Each damper of a tracked vehicle's suspension hangs by its upper eye from the hull side, and this part holds that eye. The eye has a 22 mm bore, is 46 mm across and 30 wide, and its middle lies 36 mm out from the hull's outer face. The hull side is 16 mm thick with a 30.4 mm hole at that place, open to both faces. The damper pushes and pulls with up to 10 kN across the axis and must turn a few degrees freely. It has to come off from outside with one spanner. A 30 mm washer with an M10 screw will retain it. Mud, water and stones are normal here. Quantity: 120 a year.

This is a stepped pin, turned from S355 bar because it is welded into the hull. Its 30 mm root goes through the 16 mm side and stands out 7 mm inside, so it can be welded from both faces. A 38 mm collar sets the eye off from the hull by about 21 mm.

The eye's seat is 21.9 mm across and 30.5 long. The extra half millimetre lets the washer tighten on the pin's end, so the eye stays free to turn. An M10 thread, 20 mm deep, takes the screw.

At the collar 10 kN × 15 mm over 1,031 mm³ gives about 146 MPa. At the hull's face 10 kN × 36 mm over 2,624 mm³ gives 137 MPa. The two steps are nearly equally loaded, and both are well below yield. The thread's core hole ends 6 mm before the collar, so it doesn't weaken that section.

The part in build123d (millimetres):

```python
"""Hull pin. z = 0 on the collar's outer face, where the eye's seat starts, and +z points away from the hull, whose outer face lies at z = -20.75.
SIDE_W (the hull's outer face) and DAMPER_W (the eye's middle) are distances from the vehicle's centre line."""

import math
from build123d import *

PITCH = {3: 0.5, 5: 0.8, 6: 1.0, 8: 1.25, 10: 1.5, 12: 1.75, 16: 2.0, 20: 2.5}
SIDE_T = 16
SIDE_W = 770
PIN_ROOT = 30
DAMPER_W = 806
EYE = (22, 46, 30)


def polar(origin, radius, angle):
    return origin[0] + radius * math.cos(math.radians(angle)), origin[1] + radius * math.sin(math.radians(angle))


def heading(a, b):
    return math.degrees(math.atan2(b[1] - a[1], b[0] - a[0]))


def outline(points, mode=Mode.ADD):
    """A polygon in the open sketch; a third number rounds that corner."""
    flat = [p[:2] for p in points]
    if sum(a[0] * b[1] - a[1] * b[0] for a, b in zip(flat, flat[1:] + flat[:1])) < 0:
        flat.reverse()
    with BuildSketch(mode=Mode.PRIVATE) as shape:
        Polygon(*flat, align=None)
        for point in points:
            if len(point) > 2:
                fillet(shape.vertices().sort_by_distance((*point[:2], 0))[0], point[2])
    add(shape.sketch, mode=mode)


def half(points):
    """Half the section of a turned piece, as radius and z; a third number chamfers that corner."""
    cut = []
    for before, point, after in zip(points[-1:] + points, points, points[1:] + points[:1]):
        cut += [polar(point, point[2], heading(point, near)) for near in (before, after)] if len(point) > 2 else [point]
    with BuildSketch(Plane.XZ) as section:
        outline(cut)
    return section.sketch


def boss(points, way, d, length, mode=Mode.ADD):
    with Locations(*(Plane(point, z_dir=way).location for point in points)):
        Cylinder(d / 2, length, align=(Align.CENTER, Align.CENTER, Align.MIN), mode=mode)


def bore(points, way, d, length):
    boss(points, way, d, length, Mode.SUBTRACT)


def tapped(points, way, d, depth):
    """Blind threads; the core hole goes three pitches deeper."""
    bore(points, way, d, depth)
    bore(points, way, round(d - PITCH[d], 1), depth + 3 * PITCH[d])


Z = Vector(0, 0, 1)
EYE_W = DAMPER_W - EYE[2] / 2 - 0.25
root = SIDE_T + 7
shoulder = SIDE_W - EYE_W

r, top = EYE[0] / 2 - 0.05, EYE[2] + 0.5
with BuildPart() as pin:
    revolve(half([(0, shoulder - root), (PIN_ROOT / 2 - 0.05, shoulder - root, 1), (PIN_ROOT / 2 - 0.05, shoulder), (19, shoulder), (19, 0), (r, 0), (r, top, 0.5), (0, top)]))
    tapped([(0, 0, top)], -Z, 10, 20)

result = pin.part
```
